A robot arm is held by six screws at the bottom of a round cup in its hub, and the cup needs a lid that keeps dust and crumbs out. The cup's bore is 78 mm. Its rim is flat, 88 mm across, with a 1 mm chamfer on the outside. Inside there is a groove, 79.2 mm in diameter, from 3.9 to 7.9 mm below the rim. The hub's axis is horizontal and swings back and forth at up to 700° a second. Service staff must get the lid off and on again without loosening anything else, and it must not scratch the aluminium hub. We need 120 a year.

A snap lid fits the brief, and acetal is springy and won't mark the hub. At 120 a year it is turned from bar in two set-ups, not moulded.

The skirt is 77.8 mm across, 0.2 under the bore, and 8 mm deep. A bead drops into the groove; it has its full diameter of 78.8 mm from 4.7 to 5 mm below the rim. To pass the bore it must shrink by 0.4 on a radius of 39, a strain of 1%, which acetal takes again and again. The skirt's wall is only 2 mm so that it yields, and its end tapers to start the push.

The 3 mm disc is 88 mm across, as wide as the rim, so it overhangs the hub's chamfer. A flat blade gets in there and levers the lid off. The groove's edge is square to the axis. If the bead's back were square too, 0.4 mm would be caught all round, nothing would push the bead inward and it would be torn rather than released. So that back slopes at about 30° to the axis, from 77.8 mm across at 3.8 mm below the rim to 78.8 mm at 4.7 mm. The bead rides out over the edge with the same 1% of strain as on the way in. The slope reaches the bore's 78 mm at 3.98 mm, 0.08 mm beyond the groove's edge, so the disc still lies flat on the rim.

The part in build123d (millimetres):

```python
"""Hub cap. Its bead snaps into the hub. It is levered off to reach the screws; the bead's back is sloped, so that it rides out of the groove."""

from build123d import *

HUB_D = 88
HUB_CUP = 78
CAP_T = 3
CAP_SKIRT = 8
CAP_BARB = 0.4
CAP_NECK = 4


def lathe(profile, plane=Plane.XY, mode=Mode.ADD):
    """Revolves a closed profile of (radius, height) about the plane's normal."""
    outline = Wire.make_polygon([plane.from_local_coords((r, 0, h)) for r, h in profile])
    revolve(Face(outline), Axis(plane.origin, plane.z_dir), mode=mode)


r, bead = HUB_CUP / 2 - 0.1, HUB_CUP / 2 + CAP_BARB
with BuildPart() as cap:
    lathe([(0, CAP_T), (HUB_D / 2 - 2, CAP_T), (HUB_D / 2, CAP_T - 2), (HUB_D / 2, 0), (r, 0), (r, 0.2 - CAP_NECK), (bead, -CAP_NECK - 0.7), (bead, -CAP_NECK - 1),
           (r - 0.5, -CAP_SKIRT), (r - 2, -CAP_SKIRT), (r - 2, 0), (0, 0)])

result = cap.part
```
